We need a bicycle rim for a 33 mm wire-bead tyre at up to 6 bar, bead seat diameter 622 mm, in the 17 mm inside-width class with hooked edges. Braking is done at the hub, so nothing rubs on the rim.

Thirty-two spokes pull on it, evenly spaced. They run alternately to a hub flange 20 mm to the right and one 33 mm to the left of the rim's midplane. Each leaves its flange nearly tangentially from a 60 mm circle, after crossing three others. Their nipples have a 4 mm shank and a 6.4 mm head and go in from the tyre side. The tube's valve is 6 mm across, and a woven tape 16 mm wide lies in the tyre well under the tube. An aluminium sleeve about 47 mm long, glued inside the rim, joins the hoop's ends.

The wheel carries a 100 kg rider over broken streets in rain and salt, and low weight counts most out here. Both wheels use the same rim: 40,000 a year.

A closed hollow section gives the most stiffness for its weight, and an extrusion makes it in one pass. The rim is 6061, rolled to a hoop, drilled and anodised.

It is 25 mm deep and 23 mm wide, with 17.6 mm between the hooks. With no brake track to wear away, the walls beside the tyre are only 1.5 mm, and those beside the hollow 1.2 mm. The inner wall is 3.3 mm, because the nipples pull on it there.

Each 4.5 mm nipple hole points along its own spoke, toward the correct flange, so the spoke is not bent where it enters the nipple. Its cone-shaped seat matches the nipple's head. A 7.5 mm opening in the tyre well lets the head through, and the tape then keeps the tube out of it.

The 6.5 mm valve hole lies midway between two spokes. The hoop's joint is on the opposite side and starts with a 0.1 mm gap, which spoke tension closes. The sleeve in the hollow keeps the ends in line.

The part in CadQuery (millimetres):

```python
"""Rim."""

from math import cos, radians, sin, tan
import cadquery as cq

RIM_R = 292
BEAD_R = 311
RIM_OUTER = [(3.8, 0), (9.2, 8), (11.5, 16), (11.5, 25), (8.8, 25), (8.8, 23.3), (10, 23), (10, 19), (7, 19), (4.5, 16.5)]  # ETRTO 622 x 17C
RIM_CHAMBER = [(4.6, 3.3), (8.1, 8.5), (10.3, 16.2), (10.3, 17.8), (7.5, 17.8), (5, 15.3)]  # walls of 1.2, but 3.3 where the nipples sit
SPOKES = 32
CROSSES = 3
SPOKE_LEG = 4.3
SPOKE_HEAD_D = 3.8
FLANGES = (20, -33)
FLANGE_T = 2.8
SPOKE_CIRCLE = 30
NIPPLE_SEAT = RIM_R + 1
VALVE_ANGLE = -180 / SPOKES
Z = cq.Vector(0, 0, 1)


def polar(r, angle, z=0):
    return cq.Vector(r * cos(radians(angle)), r * sin(radians(angle)), z)


def aim(start, along):
    """A plane at start whose z points along."""
    return cq.Plane(origin=start, normal=along)


def both_sides(half):
    return half + [(-x, y) for x, y in reversed(half)]


def turned(profile):
    """Revolves corners (radius, z) about z."""
    return cq.Workplane("XZ").polyline(profile).close().revolve(360, (0, 0, 0), (0, 1, 0))


def lacing(k):
    """Spoke k: its elbow and its seat in the rim."""
    flange, lean, angle = FLANGES[k % 2], 1 if k % 4 < 2 else -1, 360 * k / SPOKES
    eye, seat = polar(SPOKE_CIRCLE, angle + lean * CROSSES * 720 / SPOKES, flange), polar(NIPPLE_SEAT, angle)
    out = Z * (lean if flange > 0 else -lean)
    elbow = eye
    for _ in range(3):  # the head touches the flange at one edge
        along = (seat - elbow).normalized()
        leg = (out - along * out.dot(along)).normalized()
        elbow = eye + leg * (SPOKE_LEG - (FLANGE_T / 2 + SPOKE_HEAD_D / 2 * abs(along.z)) / abs(leg.z))
    return elbow, seat


LACING = [lacing(k) for k in range(SPOKES)]
NIPPLE_PLACES = [cq.Location(aim(seat, seat - elbow)) for elbow, seat in LACING]
NIPPLE_HOLE, NIPPLE_ACCESS, POINT_SLOPE, RIM_JOINT = 4.5, 7.5, tan(radians(31)), VALVE_ANGLE + 180


def rim_ring(section):
    return turned([(RIM_R + h, w) for w, h in both_sides(section)])


seat = turned([(0, -4), (NIPPLE_HOLE / 2, -4), (NIPPLE_HOLE / 2, NIPPLE_HOLE / 2 * POINT_SLOPE), (NIPPLE_ACCESS / 2, NIPPLE_ACCESS / 2 * POINT_SLOPE), (NIPPLE_ACCESS / 2, 20), (0, 20)])
seats = cq.Compound.makeCompound([seat.val().moved(place) for place in NIPPLE_PLACES])
valve_hole = cq.Workplane(aim(polar(BEAD_R, VALVE_ANGLE), polar(-1, VALVE_ANGLE))).circle(6.5 / 2).extrude(22)
joint = cq.Workplane("XY").box(50, 0.1, 30).translate((BEAD_R, 0, 0)).rotate((0, 0, 0), (0, 0, 1), RIM_JOINT)

result = (
    rim_ring(RIM_OUTER)
    .cut(rim_ring(RIM_CHAMBER))
    .cut(cq.Workplane(obj=seats))
    .cut(valve_hole)
    .cut(joint)  # the spokes draw the ends together
)
```
